Behind the impeller of an axial pump the water still spins. This fixed part straightens it. Lengths are from its front face, rearward.

- Water: up to 1000 m³/h, muddy, arriving with about 36 degrees of swirl between a 112 mm hub and a 250 mm bore. The impeller has six blades.
- It slides into a barrel bored to 262 mm from the outlet end and must come out the same way. The barrel begins to flare 94 mm back.
- A wear ring butts against the front face. Four 3 mm dowels on a 256 mm circle stand 4 mm out of it.
- The tips of two M10 bolts come through the barrel on opposite sides, 63 mm back, to 127 mm from the axis, and must hold the part against 225 N m.
- The impeller's boss and screw, 56 mm across, turn on the axis and reach 26 mm behind the front face.
- 60 a year.

Curved vanes joined to a hub and a rim would be slow to weld or mill, so the part is investment-cast in stainless 304, and only the rim is turned and drilled.

Seven vanes, 4 mm thick measured crosswise, start at 36 degrees and curve until they lie along the axis. Seven against six blades means that no two blades pass vanes at the same moment.

The hub is 112 mm wide and open in front, with a 5 mm wall, so the impeller's boss and screw turn inside it. A dome closes the rear. It starts 5 mm inside the hub's square edge, where the water breaks away and loses a little head. It thickens to 13 mm on the axis, where the metal is fed.

The rim is 261.9 mm outside, which slides in the barrel, and ends where the flare begins. Two 10.5 mm holes take the bolt tips: 225 N m / (2 × 0.128 m) = 0.9 kN each, about 23 MPa on the rim, which the tips enter by 3.9 mm. Four blind 3.2 mm holes fit the dowels.

The part in CadQuery (millimetres):

```python
"""Vane ring. z runs rearward along the axis; the front face lies at z = 132."""

import math
import cadquery as cq

SIDES = (-1, 1)  # left, right
BORE = 250
RING_OD = 262
THROAT_X = 226
BOSS_X = 195
VANE_BLEND = 1.5
BLEND_SINK = 0.15
VANES, VANE_TURN, VANE_X, VANE_T, VANE_SWEEP, NAVE_D, NAVE_WALL, DOME_H = 7, 6, (132, 218), 4, 27, 112, 5, 26
KEYING_HOLE = 10.5  # the tips of the two M10 bolts alone take the vanes' torque
DOWELS = 4
DOWEL_HOLE = (3.2, 5)


def sin(a):
    return math.sin(math.radians(a))


def cos(a):
    return math.cos(math.radians(a))


def ring(d, count, start=0.0):
    """Points on a pitch circle."""
    return [(d / 2 * cos(start + 360 * k / count), d / 2 * sin(start + 360 * k / count)) for k in range(count)]


def outline(work, points):
    """A closed wire through points; a third value is the radius of the arc that ends there, positive if it turns left."""
    work = work.moveTo(*points[0][:2])
    for a, b in zip(points, points[1:]):
        if len(b) == 2:
            work = work.lineTo(*b)
        else:
            dx, dy = b[0] - a[0], b[1] - a[1]
            chord = math.hypot(dx, dy)
            rise = b[2] - math.copysign(math.sqrt(b[2] ** 2 - chord ** 2 / 4), b[2])
            middle = ((a[0] + b[0]) / 2 + dy / chord * rise, (a[1] + b[1]) / 2 - dx / chord * rise)
            work = work.threePointArc(middle, b[:2])
    return work.close()


def backwards(points):
    return [(*p[:2], *(-r for r in q[2:])) for p, q in zip(points[::-1], [points[0][:2]] + points[:0:-1])]


def turned(outside, inside):
    """A turned piece: both profiles are (radius, z), with z rising."""
    return outline(cq.Workplane("XZ"), outside + backwards(inside)).revolve(360, (0, 0, 0), (0, 1, 0))


def drilled(d, depth):
    """A blind hole that goes up from z = 0 and ends in the drill's point."""
    return turned([(d / 2, 0), (d / 2, depth), (0, depth + 0.3 * d)], [(0, 0)])


VANE_R = ((VANE_X[1] - VANE_X[0] - 4) ** 2 + VANE_SWEEP ** 2) / VANE_SWEEP / 2
DOME_R = ((NAVE_D / 2 - 5) ** 2 + (DOME_H - 1.5) ** 2) / (DOME_H - 1.5) / 2
RING_SLIDE = RING_OD - 0.1
NAVE_OUTSIDE = [(NAVE_D / 2, VANE_X[0]), (NAVE_D / 2, VANE_X[1]), (NAVE_D / 2 - 2, VANE_X[1]), (NAVE_D / 2 - 5, VANE_X[1] + 1.5, -3.75), (0, VANE_X[1] + DOME_H, DOME_R)]
NAVE_INSIDE = [(NAVE_D / 2 - NAVE_WALL, VANE_X[0]), (NAVE_D / 2 - NAVE_WALL, VANE_X[1] - 8), (0, VANE_X[1] + DOME_H / 2, 1.2 * DOME_R)]  # the dome thickens toward its riser
RIM_OUTSIDE = [(RING_SLIDE / 2 - 0.5, VANE_X[0]), (RING_SLIDE / 2, VANE_X[0] + 0.5), (RING_SLIDE / 2, THROAT_X - 0.5), (RING_SLIDE / 2 - 0.5, THROAT_X)]
RIM_INSIDE = [(BORE / 2 + 0.5, VANE_X[0]), (BORE / 2, VANE_X[0] + 0.5), (BORE / 2, VANE_X[1]), (RING_SLIDE / 2 - 2, THROAT_X)]


def vane_line(count):
    """Points on a guide vane's middle line (y, z): it meets the impeller's swirl at 36 degrees and turns it along the axis."""
    turn = math.degrees(math.asin((VANE_X[1] - VANE_X[0] - 4) / VANE_R))
    angles = [turn * (k / (count - 1) - 1) for k in range(count)]
    return [(VANE_R * (cos(a) - 1), VANE_X[1] - 2 + VANE_R * sin(a)) for a in angles]


def spoke(z, y, half, hub, rim, blend):
    """The section of a vane that lies along x, y off the axis, and is blended into hub and rim."""
    on = lambda r, y, off=0.0: (math.sqrt(r ** 2 - y ** 2) + off, y)
    hub, rim = hub - BLEND_SINK, rim + BLEND_SINK
    sides = [[on(hub, y + s * (half + blend), -2), on(hub, y + s * (half + blend)), (*on(hub, y + s * half, blend), s * 1.2 * blend),
              on(rim, y + s * half, -blend), (*on(rim, y + s * (half + blend)), s * 1.2 * blend), on(rim, y + s * (half + blend), 2)] for s in SIDES]
    return outline(cq.Workplane("XY", origin=(0, 0, z)), sides[0] + backwards(sides[1])).val()


def guide_vane():
    return cq.Solid.makeLoft([spoke(z, y, VANE_T / 2, NAVE_D / 2, BORE / 2, VANE_BLEND) for y, z in vane_line(5)])


vane = guide_vane()
vanes = [vane.rotate(cq.Vector(0, 0, 0), cq.Vector(0, 0, 1), VANE_TURN + 360 * k / VANES) for k in range(VANES)]
stator = (
    turned(NAVE_OUTSIDE, NAVE_INSIDE)
    .union(turned(RIM_OUTSIDE, RIM_INSIDE))
    .union(cq.Workplane("XY").newObject(vanes))
)
for s in SIDES:  # the tips of the two M10 bolts hold it
    stator = stator.cut(
        cq.Workplane("YZ", origin=(s * RING_OD / 2, 0, BOSS_X))
        .circle(KEYING_HOLE / 2)
        .extrude(-s * ((RING_OD - BORE) / 2 + 1))
    )
for x, y in ring((BORE + RING_OD) / 2, DOWELS, 90):
    stator = stator.cut(drilled(*DOWEL_HOLE).translate((x, y, VANE_X[0])))

result = stator
```
